A reversible fan of 280 mm diameter steers an aircraft from the tip of an arm, and it needs a round housing that also holds its motor. Take the fan's axis and the housing's middle as datum. The blades turn between 12 and 40 mm forward, the fan's nose reaches 70 mm forward, and the motor ends 88 mm aft. Three radial vanes from 70 to 10 mm aft carry the motor and pass up to 6 N m into the housing. The arm's tip is 280 mm wide along the axis, and the housing passes right through it and is joined to it. A rounded lip of 8 mm rod, centred on the housing's wall, is fitted to each end before the fan goes in from the front. The motor's cable enters from above, 105 mm aft, through a grommet that needs a 16 mm hole. We build 400 a year.

The housing is a plain cylinder, so I roll it from a flat blank of 2 mm 5052-H32 and weld one seam. Vanes, lips and arm are all welded to it, and this alloy welds well.

The outside is 294 mm and the bore 290 mm. The lips set this size: centred on the wall, they leave 292 - 8 = 284 mm at the mouths, so the fan goes in with 2 mm all round. A housing of 290 mm would leave 288 - 8 = 280 mm, the fan's own diameter, and the fan would have no clearance to go in. The blades have 5 mm of clearance at their tips, which amply allows for a rolled and welded ring that is not perfectly round. The 290 mm housing would have 3 mm there, so the wider gap costs some of the fan's thrust. I ask the designers of the pieces that are welded to the housing to suit it: lips of 292 mm across the rod's centres, vanes that reach the 290 mm bore, and an opening in the arm for 294 mm.

A length of 284 mm brings the cylinder 2 mm out of the arm on each side, enough to weld the lips clear of the arm's skin. It also covers the fan's nose by 72 mm and the motor's end by 54 mm.

The 16 mm cable hole is cut in the flat blank, a quarter turn away from the seam.

The model, in CadQuery:

```python
"""Duct. The origin is the middle of its axis; z points forward and y up."""

import cadquery as cq

DUCT_D = 294  # lips of 8 mm rod, centred on the wall, then leave the 280 mm fan a mouth of 284
DUCT_LENGTH = 284
DUCT_WALL = 2
FAN_LEAD = -105

duct = cq.Workplane("XY").circle(DUCT_D / 2).circle(DUCT_D / 2 - DUCT_WALL).extrude(DUCT_LENGTH / 2, both=True)
lead_hole = cq.Workplane("XZ", origin=(0, 0, FAN_LEAD)).circle(16 / 2).extrude(-DUCT_D)

result = duct.cut(lead_hole)
```
